Job: join the right foot shell of a leg trainer to its free-turning pedal hub, and carry the calf support.

Datum: pivot axis at the hub's flange face; x outward, y to the toe, z up.
- Hub: 41 mm spigot; 48 mm square flange behind x 0, with four M5 threads on a 38 mm square.
- Shell: flat underside at z -65; M4 screws at (x, y) = (37, 56), (120, 37), (37, -41), (104, -55).
- Two tapes under the shell stay uncovered: 112 × 28 mm at (78, 108), turned 12° back toward the outside, and 80 × 28 mm at (64, -84).
- Calf support: M6 pivot at y -68, z 5, on the inner face; its 6 mm stop pin, welded into the carrier, at y -66, z -17.
- Foot strap: 4 mm rivet at y -45, z -6.
- Load: 430 N down at x 78, y 0.
- Indoors, with sweat and cleaning.
- 600 a year.

An upright face for the hub and a level one for the shell make an angle, so a single bend in 3 mm sheet does it. The piece is laser-cut and powder-coated.

The foot's load stands 76.5 mm outside the middle of the upright sheet and bends it with 430 × 0.0765 = 33 N m. At the bend the sheet is 161 mm wide, which gives 33,000 / 241 mm³ = 136 MPa on average. The stress gathers where the cheek runs into the 48 mm hub. If those 48 mm carry it all, it comes to 33,000 / 72 mm³ = 458 MPa, over the 355 MPa at which S355 yields. The sheet beside the hub takes a share, but I have no sum for it, so S355 isn't proven there. The carrier is therefore S700MC, which yields at 700 MPa, 1.5 times those 458 MPa. That steel needs a wide bend, so the inner radius is 6 mm, twice the sheet's thickness. The shell's lower edge is rounded at 8 mm and clears it. The stop pin's weld softens the steel for a few millimetres around it, but the hub's flange begins about 40 mm away.

The floor runs from y -66 to 95, and its front edge slants back toward the outside. That leaves both tapes free. Its outer edge reaches just past the outer shell screws.

The cheek extends back to y -88 to take the calf pivot and its stop pin. A 41.2 mm hole centres the carrier on the hub's spigot, so the four 5.5 mm screw holes need not locate it. The powder coat, 0.06 to 0.1 mm thick, could close that hole to 41.0 mm, so the hole and the hub's seat are masked. So are the calf pivot's 6.2 mm hole and the rivet's 4.2 mm hole, which the coat could close to 6.0 and 4.0 mm. The stop pin is welded in before coating and masked too, as it runs in a 6.2 mm slot in the calf bar and the coat could bring it to 6.2 mm. Grease keeps the bare pin from rusting.

CAD program (CadQuery, mm):

```python
"""Right pedal carrier. x = 0 is the trainer's middle, so the brief's datum lies at x = 74; y and z are as in the brief."""

import math
import cadquery as cq

PLATE = 3  # thickness of the sheet, steel S700MC
COVER_WALL = 3
CLEAR = {3: 3.4, 4: 4.5, 5: 5.5, 6: 6.6, 8: 9, 10: 11}  # clearance holes, ISO 273 medium
HUB_D = 41
HUB_PITCH = 38
CARRIER_X, SOLE_Z = 74, -62
CARRIER_FLOOR = [(70, 97), (211, 72, 6), (190, -66, 6), (70, -66)]
CARRIER_CHEEK = [(95, -72), (95, -32, 10), (28, 32, 10), (-88, 26, 18), (-88, -20, 10), (-66, -45, 10), (-66, -72)]
SHELL_SCREWS = [(111, 56), (194, 37), (111, -41), (178, -55)]
STRAP_RIVET_AT = (-45, -6)
RIVET_HOLE = 4.2
CALF_PIVOT = (-68, 5)
CALF_STOP_R = 22
CALF_TRAVEL = (80, 110)
STOP_PIN_D = 6


def polar(centre, radius, angle):
    return centre[0] + radius * math.cos(math.radians(angle)), centre[1] + radius * math.sin(math.radians(angle))


def prism(workplane, points, depth):
    """A solid inside the points. A third figure rounds that corner."""
    body = workplane.polyline([p[:2] for p in points]).close().extrude(depth)
    for x, y, radius in (p for p in points if len(p) > 2):
        middle = workplane.plane.toWorldCoords((x, y, depth / 2)).toTuple()
        body = body.edges(cq.selectors.NearestToPointSelector(middle)).fillet(radius)
    return body


CARRIER_TOP = SOLE_Z - COVER_WALL
CALF_STOP_AT = polar(CALF_PIVOT, -CALF_STOP_R, sum(CALF_TRAVEL) / 2)

x, z = CARRIER_X, CARRIER_TOP - PLATE
section = [
    (x, 40),
    (x, z, 3 * PLATE),
    (220, z),
    (220, CARRIER_TOP),
    (x + PLATE, CARRIER_TOP, 2 * PLATE),  # inner radius 6, for S700MC
    (x + PLATE, 40),
]
floor = [(60, 100), (90, 100), (90, 95), *CARRIER_FLOOR[1:3], (90, -66), (90, -100), (60, -100)]

carrier = (
    prism(cq.Workplane("XZ", origin=(0, 120, 0)), section, 240)
    .intersect(prism(cq.Workplane("YZ"), CARRIER_CHEEK, 250))
    .intersect(prism(cq.Workplane("XY", origin=(0, 0, -80)), floor, 150))
)

carrier = carrier.cut(
    cq.Workplane("XY", origin=(0, 0, CARRIER_TOP)).pushPoints(SHELL_SCREWS).circle(CLEAR[4] / 2).extrude(-PLATE)
)

cheek = cq.Workplane("YZ", origin=(CARRIER_X, 0, 0))
carrier = carrier.cut(cheek.rarray(HUB_PITCH, HUB_PITCH, 2, 2).circle(CLEAR[5] / 2).extrude(PLATE))
for place, diameter in (
    ((0, 0), HUB_D + 0.2),
    (CALF_PIVOT, 6.2),
    (CALF_STOP_AT, STOP_PIN_D),
    (STRAP_RIVET_AT, RIVET_HOLE),
):
    hole = cq.Workplane("YZ", origin=(CARRIER_X, 0, 0)).pushPoints([place]).circle(diameter / 2).extrude(PLATE)
    carrier = carrier.cut(hole)

result = carrier
```
